Both eyes of a toy robot must blink together, 48 times a minute. Everything is measured from the lids' hinge axis and the centreline.

The eyes are 9 x 13 mm ovals, 9.8 mm to each side and 0.5 below, with fronts 9.4 mm ahead. Rings round them, 15.1 mm high, stand 7.8 mm ahead. The face lies 7 mm ahead and is 1.3 mm thick; above each eye it has an opening, the top of an upright oval of 18.8 x 26.2 mm centred at 10.6 and level with the axis, reaching from 2.4 to 13.1 up. Bearing slots for a 2.4 mm shaft lie 19.5 to 22.7 mm out on both sides. The visor's inside is over 18 mm ahead.

A 3 mm wide rod on the centreline pushes up from behind. Its flat top starts 2.5 mm behind the axis, rests 3.75 mm below it and rises 4.4 mm to shut the eyes. A tension spring, 26.7 mm to the right, pulls up with 0.2 to 0.55 N from a post 12.9 mm above and must open them. 100,000 a year.

Two lids on one axis, moulded as one ABS piece, cannot blink out of step.

Each lid is half of a thin oval shell, 14 mm in radius with a 1 mm wall. Its inside radius of 13 mm clears the eye's ring, whose lowest edge is about 11.2 mm from the axis. Flat cheeks limit the width to 16.8 mm, which leaves 0.5 mm to each bearing. In the oval opening the lids have only about 0.3 mm to spare: at the back of the face, 7 mm up, they reach 7.6 mm to each side of their middle and the opening 7.9 mm. Pushed sideways they brush its rim, but being round about the axis they slide along it without catching. The cheeks are cut back on the leading side so that the lids pass over the face.

A 2.8 mm pin joins the lids 4.1 mm from the axis, with 4.4 mm free between them for the rod. From 35° below level to 30° above, it rises 4.1 x (sin 35° + sin 30°) = 4.4 mm. The rod's stroke therefore gives 65°, enough to take the edge from above the eye to its bottom.

Shaft stubs run out through both bearing slots. On the right, an arm carries a headed pin 3.6 mm from the axis, opposite the rod's pin, so the upward pull of the spring opens the lids.

CAD program (CadQuery, mm):

```python
"""Eyelids. Two half shells on one axis, x. Their edges lead at -z, where the cheeks are cut away; at +z the pin for the push rod joins them. The origin is on the hinge axis and the centreline, but the lids are drawn turned: when they are open, -z points ahead and 35 degrees up."""

import cadquery as cq

LEFT = -1
RIGHT = 1
GAP = 0.2
FINE_DRAFT = 0.8
FAR = 50  # beyond every shell, in front and behind
LID_X = 10.6
LID_R = 14
LID_WALL = 1
LID_WIDE = 10
LID_SHAFT, LID_LEVER, LID_BARREL, LID_SEAT, LID_CHEEK = 2.4, 4.1, 2.8, (19.5, 22.7), (8.4, 8.8)  # a cheek's distance from the lid's middle, and the radius out to which its leading side is cut away
SPRING_X = 26.7
SPRING_ARM = (23.8, 25.1)
SPRING_LEVER = 3.6
SPRING_PIN = 1.6


def rod(x0, x1, d, z=0):
    return cq.Workplane("YZ", origin=(x0, 0, z)).circle(d / 2).extrude(x1 - x0)


def lid_body(wall=0):
    """Half an oval body about x, with a flat cheek on each side."""
    cheek = LID_CHEEK[0] - wall
    body = (
        cq.Workplane("XZ")
        .ellipseArc(LID_WIDE - wall, LID_R - wall, 0, 180, startAtCurrent=False)
        .close()
        .revolve(180, (0, 0, 0), (1, 0, 0))
    )
    return body.intersect(cq.Workplane("XZ").rect(2 * cheek, 40).extrude(20, taper=2))


def lid_relief():
    """What is cut from the cheeks, so that the lids pass over the face."""
    leading = (
        cq.Workplane("YZ")
        .polyline([(0, -FAR), (0, -1.5), (-LID_R, -1.2), (-LID_R, -FAR)])
        .close()
        .extrude(FAR, both=True)
    )
    return rod(-LID_X - LID_WIDE, LID_X + LID_WIDE, 2 * LID_CHEEK[1]).intersect(leading)


cheek = LID_CHEEK[0]
lid = lid_body().cut(lid_body(LID_WALL))
lids = lid.translate((-LID_X, 0, 0)).union(lid.translate((LID_X, 0, 0))).cut(lid_relief())
for hand in (LEFT, RIGHT):
    lids = lids.union(rod(hand * (LID_X + cheek - LID_WALL * 0.7), hand * (LID_SEAT[1] + 1), LID_SHAFT))
lids = lids.union(rod(cheek - LID_X - LID_WALL, LID_X - cheek + LID_WALL, LID_BARREL, LID_LEVER))

(inner, outer), head = SPRING_ARM, 2 * SPRING_X - SPRING_ARM[1]  # an arm on the right trunnion, with a headed pin for the spring
low, high = -SPRING_LEVER - 1.2, LID_SHAFT / 2 + 0.1
arm = (
    cq.Workplane("XZ")
    .moveTo((inner + outer) / 2, (low + high) / 2)
    .rect(outer - inner, high - low)
    .extrude(LID_SHAFT / 2 + 0.1, taper=FINE_DRAFT)
)
lids = (
    lids.union(rod(LID_SEAT[1], outer - GAP, LID_SHAFT))
    .union(arm.union(arm.mirror("XZ")))
    .union(rod(inner + GAP, head, SPRING_PIN, -SPRING_LEVER))
    .union(rod(head, head + 0.9, SPRING_PIN + 1, -SPRING_LEVER))
)

result = lids
```
